- Half of the hollow drum at the root of a robot's upper arm; the other half carries the drive belt.
- Datum: shoulder axis; x along the arm, y outward from the split.
- Other half, y 0: M4 at (x,z) (−38,±38), (38,±46), threaded on its side; 4 mm dowels at (60,±18).
- Axle: flange 44 × 3 flush with the outer face, M3 on radius 18, bore 18.
- Upright beside it: face at y 41; keep 1.5 mm clear.
- Arm block: face x 66, 97 high; M4 at y 6, z ±34, screwed from the block; pocket for a key, y 0 to 12.2, z ±10.2, 3.4 deep.
- Loom, 7.5 mm: from the axle into the block at y 12 to 25, z 26 to 35.
- Magnet strip 2 × 1.5, radius 32, 140°, outer face.
- Peak moment 25.4 N m, shared by both halves.
- 200 a year.

The arm's whole moment crosses the face toward the block. Shared by four screws 68 mm apart in height, it pulls 25.4 / 0.068 / 2 = 187 N on each. That end wall is 11 mm thick, enough for 9 mm deep insert holes, while the rest of the shell is 4 mm. A 3 mm tenon takes the shear off the screws.

The drum is 62.5 mm in radius and runs out along tangents to the block's face, so its skin carries the load without a step. Inside, five ribs run out from a hub that keeps 7 mm of plastic under the axle's flange. They run out to radius 61.5, so that all five join the rim. At 58.8 only three would: toward the block the skin has left the circle, its inside lies at 60.9, and two ribs would end 2.1 mm short of it. Bosses 13 mm across reach the split round each M4 screw, whose head sinks to 9 mm from it.

A 24 mm hole behind the axle and a slanted 13 mm bore leave the loom an easy bend. The outer face, at y 39.5, has the groove for the strip. PETG is printed on this face, with support in the axle's seat and under the tenon, and the dowel holes are reamed so that the halves meet true.

CAD program (OpenSCAD, mm):

```openscad
// Drum plain half.

$fn = 96;
eps = 0.01;

function circle_of(radius, count = 4, first = 45) =
    [for (k = [0 : count - 1]) radius * [cos(first + 360 * k / count), sin(first + 360 * k / count)]];

CAP_HEAD = 7;
CLEARANCE = 4.5;
M3_INSERT_LENGTH = 5;
M4_INSERT_LENGTH = 8;
STRIP = [2, 1.5];
DOWEL_HOLE = [4.02, 6.5];

LINK_HALF = 39.5;
SENSOR_R = 32;
SENSOR_ANGLE = 140;
AXLE_FLANGE = [44, 3];
AXLE_HOLES = circle_of(18);
DRUM_R = 62.5;
DRUM_WALL = 4;
DRUM_END = 66;
DRUM_END_HALF = 48;
DRUM_ARC_STEPS = 150;
DRUM_DOWELS = [[60, -18], [60, 18]];
ARM_LOOM_Z = 30;
DRUM_SCREWS = [[-38, 38], [-38, -38], [38, 46], [38, -46]];
DRUM_SCREW_GRIP = 9;
SADDLE_SCREWS = [[6, -34], [6, 34]];  // y, z
SADDLE_SCREW_LENGTH = 45;
SADDLE_SCREW_GRIP = 37.5;
AXLE_SCREW_LENGTH = 8;

// Extrudes a side view from y0 to y1.
module across(y0, y1) {
    translate([0, y1, 0])
        rotate([90, 0, 0])
            linear_extrude(y1 - y0)
                children();
}

module round_y(d, y0, y1, spots = [[0, 0]]) {
    for (p = spots)
        translate([p[0], y1, p[1]])
            rotate([90, 0, 0])
                cylinder(d = d, h = y1 - y0);
}

module rod(d, start, end) {
    run = end - start;
    translate(start)
        rotate([0, acos(run[2] / norm(run)), atan2(run[1], run[0])])
            cylinder(d = d, h = norm(run));
}

// Clearance holes, with a counterbore that runs sink back from the head's seat.
module screw_holes(spots, grip, sink) {
    round_y(CLEARANCE, -eps, grip + eps, spots);
    round_y(CAP_HEAD + 0.8, grip, grip + sink, spots);
}

// Holes for heat-set inserts, deeper than insert and screw.
function insert_depth(insert, length, grip) = max(insert, length - grip) + 1;

module axle_seat() {
    seat = LINK_HALF - AXLE_FLANGE[1];
    depth = insert_depth(M3_INSERT_LENGTH, AXLE_SCREW_LENGTH, AXLE_FLANGE[1]);
    round_y(AXLE_FLANGE[0] + 0.2, seat, LINK_HALF + eps);
    round_y(3 + 1, seat - depth, seat + eps, AXLE_HOLES);
}

module saddle_insert_holes() {
    depth = insert_depth(M4_INSERT_LENGTH, SADDLE_SCREW_LENGTH, SADDLE_SCREW_GRIP);
    for (p = SADDLE_SCREWS)
        rod(4 + 1, [DRUM_END - depth, p[0], p[1]], [DRUM_END + eps, p[0], p[1]]);
}

module strip_groove() {
    wide = STRIP[0] + 0.1;
    translate([0, LINK_HALF, 0])
        rotate([90, 0, 180])
            rotate_extrude(angle = SENSOR_ANGLE + 1)
                translate([SENSOR_R - wide / 2, -STRIP[1]])
                    square([wide, STRIP[1] + eps]);
}

// The drum, drawn out along tangents to the face that the arm block stands on.
module drum_outline(inset, end) {
    r = DRUM_R - inset;
    corner = [end, DRUM_END_HALF - inset + (DRUM_END - end) / 4];
    touch = atan2(corner[1], corner[0]) + acos(r / norm(corner));
    polygon(concat(
        [[corner[0], -corner[1]], corner],
        [for (i = [0 : DRUM_ARC_STEPS])
            let (a = touch + (360 - 2 * touch) * i / DRUM_ARC_STEPS)
            r * [cos(a), sin(a)]]
    ));
}

// A hollow shell with screw bosses, an axle seat and half of the tenon.
module drum_shell() {
    difference() {
        union() {
            across(0.4, LINK_HALF) drum_outline(0, DRUM_END);
            across(0, 1) drum_outline(0.4, DRUM_END);
        }
        across(-eps, LINK_HALF - DRUM_WALL) drum_outline(DRUM_WALL, DRUM_END - 11);
    }
    round_y(52, LINK_HALF - 10, LINK_HALF - 1);
    round_y(13, 0, LINK_HALF - 1, DRUM_SCREWS);
    // ribs from the hub to the rim, long enough for those at 60 and 300 degrees, where the skin has left the circle
    for (turn = [60 : 60 : 300])
        rotate([0, turn, 0])
            translate([24, LINK_HALF - 10, -1.5])
                cube([37.5, 9, 3]);
    translate([DRUM_END - 1, 0, -10])
        cube([3 + 1, 12, 20]);
}

difference() {
    drum_shell();
    axle_seat();
    saddle_insert_holes();
    round_y(DOWEL_HOLE[0], -DOWEL_HOLE[1], DOWEL_HOLE[1], DRUM_DOWELS);
    screw_holes(DRUM_SCREWS, DRUM_SCREW_GRIP, 35);
    round_y(24, 20, LINK_HALF + eps);
    rod(13, [50, 13, ARM_LOOM_Z - 3], [DRUM_END + 4, 20, ARM_LOOM_Z + 1]);  // the loom's way into the block
    strip_groove();
}
```
